A toy spider's front feet are soft, and each needs something stiff inside that also fixes it to the hollow shin.

Datum: the middle of a cross web in the shin, at the shin's front face.
- The web is 1.31 mm thick where it leaves the front wall, tapers to 1.2 mm at its end, and reaches 4.5 mm back from the front face.
- The shin is polycarbonate, with a front wall of 1.5 mm. Its channel is 3.4 mm wide just behind that wall and widens to the rear. The front wall ends 4.8 mm below the web.
- The soft foot is moulded round this piece, fills the channel on both sides of it and ends 35.7 mm below the web. It is 9.3 mm deep at 20 mm below and runs out to a point. The foot's tool must be able to hold the piece.
- The tip should stay soft, to spare floors.
- The joint to the shin is permanent. The tip may see 2 N sideways.
- Indoors; 400,000 a year.

A flat blade does all of this. It is 2.8 mm thick, so the 3.4 mm channel has 0.3 mm a side left, which the soft foot fills, and it leaves a simple two-part mould, pulled across. PC matches the shin and cements to it, on the blade's front edge and in the notch, which the soft plastic leaves bare. The front edge alone puts 2.8 x 6.1 = 17 mm² on the shin's front wall. Its corners lie 4 mm from its middle and its polar moment is 108 mm⁴, so 2 N at the tip shears it with 2 x 35.7 x 4 / 108 = 2.6 MPa, which cemented PC bears.

A notch fits over the cross web and sets the foot's height. It has 0.05 mm of play on its upper and its lower face: both notch and web taper, so in a notch of exactly the web's size a web 0.05 mm too thick would stop the blade 1.4 mm short of the front wall. It is also 0.1 mm deeper than the web reaches, as without that a web 0.05 mm too long would hold the front edge off the wall to which it is cemented. The foot's designer is asked to open the soft foot's slot for the web by the same 0.05 mm a face and 0.1 mm at the end, so that no soft plastic fills this play. Behind the notch 2.1 mm of blade is left. If that alone carried 2 N at the tip, it would see 2 x 35.7 / 2.7 = 26 MPa, which PC bears.

On the front, 13 to 20 mm below the web, a tab stands about 1.5 mm out of the soft material. The foot's tool grips the blade there while the soft plastic flows in.

The blade narrows downward with the foot and stops 29 mm below the web. The last 6.7 mm of the foot is soft throughout.

The model, in CadQuery:

```python
"""Front foot core. X points to the front and Z up; the middle of the web, at the shin's front face, lies at X 0.49, Z -4."""

import cadquery as cq

CROWN_WALL = 1.5
TIBIA_ROWS = [(-15, 1), (0, 0.3)]  # height and crown of the shin's front face
TIBIA_END = -12.6
CROWN_END = -8.8
WEB_Z, WEB_T, WEB_DEPTH = -4, 1.4, 4.5  # the tibia's cross web, which carries the foot
NOTCH_PLAY, NOTCH_ROOM = 0.05, 0.1  # between notch and web: on each face, and at the web's end
CORE_T = 2.8
CORE_EDGE = [(-0.3, -16.5), (1.9, -17), (2.6, -18.3), (2.6, -22), (1.2, -24.5), (-0.5, -25), (-4, -33), (-5.2, -22), (-4.8, -14), (-6.2, -6), (-6.2, -0.8)]


def between(a, b, place):
    """The value at a place on the line through two (place, value) pairs."""
    return a[1] + (b[1] - a[1]) * (place - a[0]) / (b[0] - a[0])


def crown_at(place):
    return between(*TIBIA_ROWS, place)


def notch_outline():
    """The web's drafted outline, with play on both faces and set back for room at its end."""
    crown, half = crown_at(WEB_Z) - NOTCH_ROOM, WEB_T / 2 + NOTCH_PLAY
    return [(crown + 1, WEB_Z - half), (crown + 1, WEB_Z + half), (crown - WEB_DEPTH, WEB_Z + half - 0.1), (crown - WEB_DEPTH, WEB_Z - half + 0.1)]


def make_foot_core():
    """A stiff blade in the soft foot: its tab shows in front, and its notch sits on the tibia's web."""
    top, low = CORE_EDGE[-1][1], CROWN_END + 0.5
    tab_x, tab_z = CORE_EDGE[0]
    # the front follows the inside of the tibia's crown, then steps out below the tibia's end
    front = [
        (crown_at(top) - CROWN_WALL, top),
        (crown_at(TIBIA_END) - CROWN_WALL, TIBIA_END),
        (between((low, crown_at(low) - CROWN_WALL), (tab_z, tab_x), TIBIA_END), TIBIA_END),
    ]
    core = cq.Workplane("XZ").polyline([*front, *CORE_EDGE]).close().extrude(CORE_T / 2, both=True)
    notch = cq.Workplane("XZ").polyline(notch_outline()).close().extrude(CORE_T, both=True)
    return core.cut(notch)


result = make_foot_core()
```
